- Passes the hand's push to a toaster's lift, closes its mains switch and carries the plate that a magnet holds.
- Datum: axis of its 5 mm upright rod; z = 0 on the carriage's lower lug, slider raised. The upper lug is at z 77.6; the slider sinks 10.
- A spring, 10.7 inside, pushes up at z 55.8 with 10 to 12.9 N.
- Carriage edge against turning: 1.2 sheet, x 6.8 to 8, ending at y -20. Chamber wall: x 12.2. Beside the rod: return spring, 11.2 across, at (0, 14); damper, 12 across, at (0, 29).
- Lever arm, 7 high x 2, enters at (-19, -22, 61.8), pointing 30° from x towards y. The hand gives up to 26 N, 44 from the rod. The arm goes in after the shell and must pull out for service at 25 to 50 N.
- Switch at (-17, 2): two noses 5.1 apart in y, to be spread beyond 12; when latched they meet the slider at z 41.8.
- Steel plate 17 x 20 x 2 with a 3 mm slot in each x end, underside z 35.8 at (-17, 38), must settle flat on the magnet, whose core is 8 wide in x.
- Warm; live parts. 120,000 a year.

One piece must slide, insulate and stay stiff when warm, so it is moulded in PPS-GF40.

An off-centre push can lock a slide. The bore is therefore 65.6 mm long, all that the lugs allow with 10 mm of travel and 2 mm spare. At 44 mm off the rod it locks only at a friction of 65.6 / 88 = 0.75. The guide tube is 8.6 mm across at its ends and fits inside the spring. A fork holds the carriage's edge with 0.25 mm a side.

A hollow wedge grows from 2.4 mm, which enters between the noses, to 13.4 mm. The arm's socket has a springy finger with a 0.65 mm barb. The barb's back slopes at 50°, to let go at an estimated 35 N.

The steel plate hangs on two pegs with 0.5 mm of float, so it can settle on the magnet. The pegs are moulded plain, 5.1 mm long, and heat-staked into the 4.4 mm heads drawn here once the plate is on. A head that landed on the magnet's core would keep the plate off it, and play lets the heads swing. 20 mm from the rod, the fork has 0.25 mm of play and the carriage's edge can itself shift 0.25 mm; the bore adds 0.15 mm, levered as well. Together that is 0.5 x 38 / 20 + 0.15 x 58 / 20 = 1.4 mm. Round heads would clear the core by only 0.3 mm on pegs 13 mm apart, and by 0.8 mm on pegs 14 mm apart. The pegs are therefore 14 mm apart, and each head is staked with a flat towards the core, 1.2 mm from the peg's axis and so just inside the side of the 2.5 mm peg. The gap is 7 - 1.25 - 4 = 1.75 mm, against 1.4 mm of swing. The heads still reach 0.7 mm under the plate on both sides of each slot. The plate's designer is asked to move its slots from 13 to 14 mm apart to match. The deck's end beside the pegs can't go further out, for the timer board's screws are only 1.5 mm away. Ribs 8 mm high tie socket and pegs to the tube.

The part in CadQuery (millimetres):

```python
"""Slider. Origin and axes are the whole toaster's; the brief's datum lies at (-89, -22, 49.2)."""

from math import radians, tan
import cadquery as cq

DRAFT = 1
PLAY = 0.3
LEVER_AT, LEVER_WAY = (-108, -44, 111), 30
DOWN = 21
LATCH = 10
ROD_AT = (-89, -22)
ROD_D = 5
ROD_BORE = 5.3
CARRIAGE_X, CARRIAGE_Y, CARRIAGE_Z, CARRIAGE_T, LUG_TIP = -81, (-42, 37), (48, 128), 1.2, -96
GUIDE_LUG = (-29, -15)
SLIDER_Z, DECK_Z, DECK_T, RIB_H, FORK_PLAY = (CARRIAGE_Z[0] + CARRIAGE_T + LATCH + 2, CARRIAGE_Z[1] - CARRIAGE_T), 105, 2.5, 8, 0.25
ARM_H, ARM_T, ARM_END, SOCKET_FROM, SOCKET_TO = 7, 2, 28, 4, 22
FINGER_FROM, FINGER_TO, FINGER_T, FINGER_H = 13, 25.5, 1.3, 5  # the catch that holds the arm in the slider
BARB, BARB_L, BARB_H, BARB_BACK = 0.65, 2.6, 2.2, 50  # its sloping back lets go at about 35 N, for service
POWER_Z = 32
SWITCH_X = -106
SWITCH_Y = -20
MAGNET_Y = 16
MAGNET_H = 22
NOSE_Z = 28
WEDGE_W, WEDGE_TIP, WEDGE_L, WEDGE_H = 13.4, 2.4, 8, 10  # pushes each nose 0.7 further than the switch needs
WEDGE_Z = POWER_Z + NOSE_Z + DOWN + LATCH - 1.5
KEEPER_Z = POWER_Z + MAGNET_H + DOWN + LATCH
KEEPER_T = 2
KEEPER_FLOAT = 0.5
KEEPER_PITCH, KEEPER_PEG_D, KEEPER_HEAD = 14, 2.5, (4.4, 1)
KEEPER_FLAT = 1.2  # from a peg's axis to its head's flat, which keeps the head off the magnet's core
LEVER = cq.Location(LEVER_AT, (0, 0, 1), LEVER_WAY)  # x runs along the lever arm into the toaster


def post(at, d, h, draft=DRAFT, way=-1):
    """A drafted round boss that ends at the given point, d across there, and reaches h down (way=1: up)."""
    return cq.Solid.makeCone(d / 2, d / 2 + h * tan(radians(draft)), h, cq.Vector(*at), cq.Vector(0, 0, way))


def rib(length, t, h):
    spread = 2 * h * tan(radians(DRAFT))
    return cq.Workplane(origin=(0, 0, -h)).rect(t + spread, length + spread).extrude(h, taper=DRAFT)


def wedge(skin=0):
    rows = [(WEDGE_Z - WEDGE_H + 2 * skin, WEDGE_TIP), (WEDGE_Z + 0.4 * skin, WEDGE_W - 2 * skin), (DECK_Z + DECK_T, WEDGE_W + 0.5 - 2 * skin)]
    sections = [
        cq.Workplane(origin=(SWITCH_X, SWITCH_Y, z)).rect(WEDGE_L - 2 * skin + 0.03 * (z - WEDGE_Z), w).val()
        for z, w in rows
    ]
    return cq.Solid.makeLoft(sections, True)


def arm_socket():
    socket = cq.Workplane(origin=(SOCKET_FROM - 1, 0, 0)).box(
        SOCKET_TO - SOCKET_FROM + 1, ARM_T + 0.15, ARM_H + 0.15, centered=(False, True, True)
    )
    return socket.val().moved(LEVER)


def finger_window():
    """The room round the catch, through which the mould's halves meet."""
    spread = ARM_H * tan(radians(2.5))
    sections = []
    for z, s in ((-ARM_H, spread), (0, 0), (ARM_H, spread)):
        outline = [
            (FINGER_FROM - s, -3.8 - s, z),
            (ARM_END + 5 + s, -3.8 - s, z),
            (ARM_END + 5 + s, 1.3 + s, z),
            (SOCKET_TO - s, 1.3 + s, z),
            (SOCKET_TO - s, -0.6 + s, z),
            (FINGER_FROM - s, -0.6 + s, z),
        ]
        sections.append(cq.Wire.makePolygon([cq.Vector(*p) for p in outline], close=True))
    return cq.Solid.makeLoft(sections, True).moved(LEVER)


def finger():
    face = -ARM_T / 2
    length = FINGER_TO - FINGER_FROM + 1
    barb = (
        cq.Workplane(origin=(FINGER_TO, face, 0))
        .polyline([(0, -BARB), (0, 0), (-BARB / tan(radians(BARB_BACK)), BARB), (-1, BARB), (-BARB_L, 0), (-BARB_L, -BARB)])
        .close()
        .extrude(BARB_H / 2, taper=DRAFT)
    )
    catch = (
        cq.Workplane(origin=(FINGER_TO - length / 2, face - FINGER_T / 2, 0))
        .rect(length, FINGER_T)
        .extrude(FINGER_H / 2, taper=DRAFT)
        .union(barb)
        .mirror("XY", union=True)
    )
    return catch.val().moved(LEVER)


back, front, spine, top = CARRIAGE_X - CARRIAGE_T - FORK_PLAY, SWITCH_X - 5.5, LUG_TIP - 0.5, DECK_Z + DECK_T
fork, edge, nose = CARRIAGE_X + 2.5, CARRIAGE_Y[0], SWITCH_X - 9.5  # the nose ends 1.5 from the timer board's screws

slider = (
    cq.Workplane(origin=(0, 0, DECK_Z))
    .polyline([
        (fork, edge - 4), (fork, GUIDE_LUG[1]), (spine, GUIDE_LUG[1]), (spine, MAGNET_Y + 4), (nose, MAGNET_Y + 4), (nose, MAGNET_Y - 4),
        (front, 5), (front, -29), (spine, edge - 4),
    ])
    .close()
    .extrude(DECK_T)
    .edges("|Z")
    .fillet(1.5)
    # a fork on the carriage's edge keeps the slider from turning
    .cut(cq.Workplane(origin=(back, edge - PLAY, DECK_Z)).box(CARRIAGE_T + 2 * FORK_PLAY, 40, DECK_T, centered=False))
    .cut(cq.Workplane(origin=(back, edge + 4, DECK_Z)).box(10, 40, DECK_T, centered=False))
)

socket_outline = cq.Sketch().rect(FINGER_TO - SOCKET_FROM, ARM_T + 5).vertices().fillet(1)
slider = slider.union(
    cq.Workplane(cq.Plane(LEVER))
    .workplane(offset=DECK_Z - LEVER_AT[2])
    .center((SOCKET_FROM + FINGER_TO) / 2, 0)
    .placeSketch(socket_outline)
    .extrude(2 * DECK_T + ARM_H, taper=DRAFT)
)

# ribs tie socket and keeper to the guide tube
for middle, way, length in (((SWITCH_X + 5.5, -9.5), 0, 55), ((ROD_AT[0] - 6, ROD_AT[1]), 90, 11), ((ROD_AT[0] - 1, ROD_AT[1] - 4.5), 0, 9),
                            ((SWITCH_X - 1, MAGNET_Y), 90, KEEPER_PITCH)):
    slider = slider.union(
        rib(length, 1.6, RIB_H + 0.5).rotate((0, 0, 0), (0, 0, 1), way).translate((*middle, top + RIB_H))
    )

slider = slider.union(post((*ROD_AT, SLIDER_Z[1]), ROD_D + 3.6, SLIDER_Z[1] - DECK_Z, 0.6))
slider = slider.union(post((*ROD_AT, SLIDER_Z[0]), ROD_D + 3.6, DECK_Z - SLIDER_Z[0], 0.6, way=1))

for s in (-1, 1):
    x = SWITCH_X + s * KEEPER_PITCH / 2
    keeper = cq.Workplane(origin=(x, MAGNET_Y, KEEPER_Z))
    head = cq.Workplane(origin=(x, MAGNET_Y, KEEPER_Z - KEEPER_HEAD[1])).circle(KEEPER_HEAD[0] / 2).extrude(KEEPER_HEAD[1])
    head = head.cut(cq.Workplane(origin=(x - s * (KEEPER_FLAT + 2.5), MAGNET_Y, KEEPER_Z)).box(5, 5, 5))  # the flat
    slider = (
        slider
        .union(post((x, MAGNET_Y, KEEPER_Z + KEEPER_T + KEEPER_FLOAT), KEEPER_PEG_D + 1.4, DECK_Z - KEEPER_Z - KEEPER_T, 0.6, way=1))
        .union(keeper.circle(KEEPER_PEG_D / 2).extrude(KEEPER_T + KEEPER_FLOAT))
        .union(head)
    )

slider = (
    slider
    .union(wedge())
    .cut(wedge(1.8))
    .cut(finger_window())
    .union(finger())
    .cut(arm_socket())
    .cut(cq.Workplane(origin=(*ROD_AT, 0)).circle(ROD_BORE / 2).extrude(2 * DECK_Z))
)

result = slider
```
